- Function: leads a string out of a rigid wrist holder, through the soft root of a thumb, to a corner where the string turns aside.
- Datum: the string's mouth in the silicone, measured down the string's line, which slants about 32° from the upright.
- Silicone, with a 3.6 mm channel, surrounds the line down to 6.0 mm at one place of use and 7.3 mm at the other. Its surface at the mouth lies 44° from square to the line at the first place and 63° at the second. Below the silicone, the holder has a 4.2 mm socket with a floor 12.1 mm from the datum, and a 3 mm hole in that floor for the string.
- The string, two 0.7 mm strands, pulls 35 N. It turns by up to 55° at the first place and 40° at the second.
- The silicone must not take that side load.
- Dry indoors.
- Needed: 20 a year, one kind for both places.

The turn puts 35 x sin 55° = 29 N across the tube's top. The tube has to carry this as a post in the holder's socket. It stands 5.4 mm out of the holder there, so the bending moment is 155 N·mm. On a 4 mm tube with a 2 mm bore that makes 155 / 5.9 mm³ = 26 MPa at the socket's mouth. PTFE would yield, and acetal bears it. The second place, with a longer post and a smaller turn, comes out slightly lower.

The length is 11.5 mm. It stands on the socket's floor and ends 0.6 mm below the mouth, measured on the string's line. The surface slants, so one edge of the square end still sticks out of it, by about 1 mm at the first place and 1.5 mm at the second. The string turns toward that side, so it leaves over the tube and not over silicone. At full roll the thumb's silicone closes on the edge at the second place, and is dented by as much. Between 4.8 and 6.1 mm of it is held in the holder.

It is sawn from tube and tumbled. That blunts the outer edges, but hardly reaches the lip of the 2 mm bore, which the string turns over. Left sharp, this lip would fray the string, so the bore has a 0.5 mm round at both ends, cut with a form tool. The tube thus fits either way up, and its foot still stands on the floor round the 3 mm hole.

The model, in FreeCAD:

```python
"""Root liner. z = 0 is its foot on the socket's floor, 12.1 mm from the string's mouth, and z points up the string's line to the mouth.

It is a tube from make_liner, with its bore rounded at both ends.
"""

import FreeCAD as App
import Part
from FreeCAD import Vector

LINER_D = 4
LINER_BORE = 2
ROOT_LINER_L = 11.5
ROOT_LINER_ROUND = 0.5  # at both ends of the bore; the string turns over the upper one


def make_liner(d, bore, length):
    return Part.makeCylinder(d / 2, length).cut(Part.makeCylinder(bore / 2, length))


def make_root_liner():
    """Its bore is rounded at both ends, so that it fits either way up."""
    liner = make_liner(LINER_D, LINER_BORE, ROOT_LINER_L)
    bore_edges = [e for e in liner.Edges
                  if isinstance(e.Curve, Part.Circle) and abs(e.Curve.Radius - LINER_BORE / 2) < 1e-6]
    return liner.makeFillet(ROOT_LINER_ROUND, bore_edges)


result = make_root_liner()
Part.show(result)
```
